A sleeve is welded into each end of two thin drive shafts in a robot arm, 800 sleeves a year, and couples the 45 × 1.5 mm tube to a 19 mm keyed shaft. From the sleeve's open end, the keyed shaft enters 39 to 42 mm with a 6 × 6 × 32 key and the tube's end lies at 56 mm. It turns at up to 5,930 rpm with 18 N·m; one end of each shaft has to be fixed and the other must slide a little, yet both ends should take the same piece.

One piece serves both ends if it can be locked but need not be. So every sleeve has an M5 thread for a set screw, 20 mm from the open end and opposite the key. The screw is fitted only at the end that must stay put.

I turn it from S355, because it is welded to the tube. A 42 mm spigot, 8 long, centres the tube, whose end butts on a 45 mm collar and is welded there. The rest is 32 mm outside, which leaves 3.3 mm at the keyway's corners.

The bore is turned to 18.7 mm through all 64 mm, with a 3 mm long lead-in, and the keyway is broached. The key takes 18 / 0.0095 = 1.9 kN on 65 mm², or 29 N/mm². Welding pulls things askew, so the two bores of a shaft are ground in line afterwards, to 19 mm. A bore turned to 19 mm at once would leave nothing to grind and end up loose on its shaft, so I leave 0.3 mm in it.

The part in CadQuery (millimetres):

```python
"""Shaft sleeve."""

import cadquery as cq

LEAD = 0.5  # lead-in chamfer
KEY_WIDTH, KEY_HEIGHT, KEY_DEPTH = 6, 6, 3.5  # DIN 6885

WRIST_MOTOR_SHAFT = 19
LONG_SHAFT_D = 45
LONG_SHAFT_WALL = 1.5
SHAFT_SEAM, SHAFT_SLEEVE_L = 56, 64
SHAFT_SLEEVE_BORE = WRIST_MOTOR_SHAFT - 0.3  # as turned; it is ground to the shaft's size after welding
SHAFT_SET_HOLE_D, SHAFT_SET_HOLE_DEPTH = 5, 9  # its screw is fitted only at the end of a shaft that must stay put


def keyway_top(shaft):
    return shaft / 2 + KEY_HEIGHT - KEY_DEPTH + 0.3


def make_shaft_sleeve():
    neck_r = 32 / 2
    collar_r = LONG_SHAFT_D / 2
    spigot_r = collar_r - LONG_SHAFT_WALL
    bore_r = SHAFT_SLEEVE_BORE / 2

    sleeve = (
        cq.Workplane("XZ")
        .polyline([
            (neck_r - LEAD, 0),
            (neck_r, LEAD),
            (neck_r, 50),
            (collar_r - LEAD, 50),
            (collar_r, 50 + LEAD),
            (collar_r, SHAFT_SEAM - LEAD),
            (collar_r - LEAD, SHAFT_SEAM),
            (spigot_r, SHAFT_SEAM),
            (spigot_r, SHAFT_SLEEVE_L - LEAD),
            (spigot_r - LEAD, SHAFT_SLEEVE_L),
            (bore_r + LEAD, SHAFT_SLEEVE_L),
            (bore_r, SHAFT_SLEEVE_L - LEAD),
            (bore_r, 3),
            (WRIST_MOTOR_SHAFT / 2 + 1.5, 0),
        ])
        .close()
        .revolve(360, (0, 0), (0, 1))
    )

    # A hub's keyway, toward +x.
    keyway = cq.Workplane("XY").box(
        keyway_top(WRIST_MOTOR_SHAFT), KEY_WIDTH, SHAFT_SLEEVE_L, centered=(False, True, False)
    )
    set_hole = (
        cq.Workplane("YZ", origin=(-neck_r, 0, 20))
        .circle(SHAFT_SET_HOLE_D / 2)
        .extrude(SHAFT_SET_HOLE_DEPTH)
    )
    return sleeve.cut(keyway).cut(set_hole)


result = make_shaft_sleeve()
```
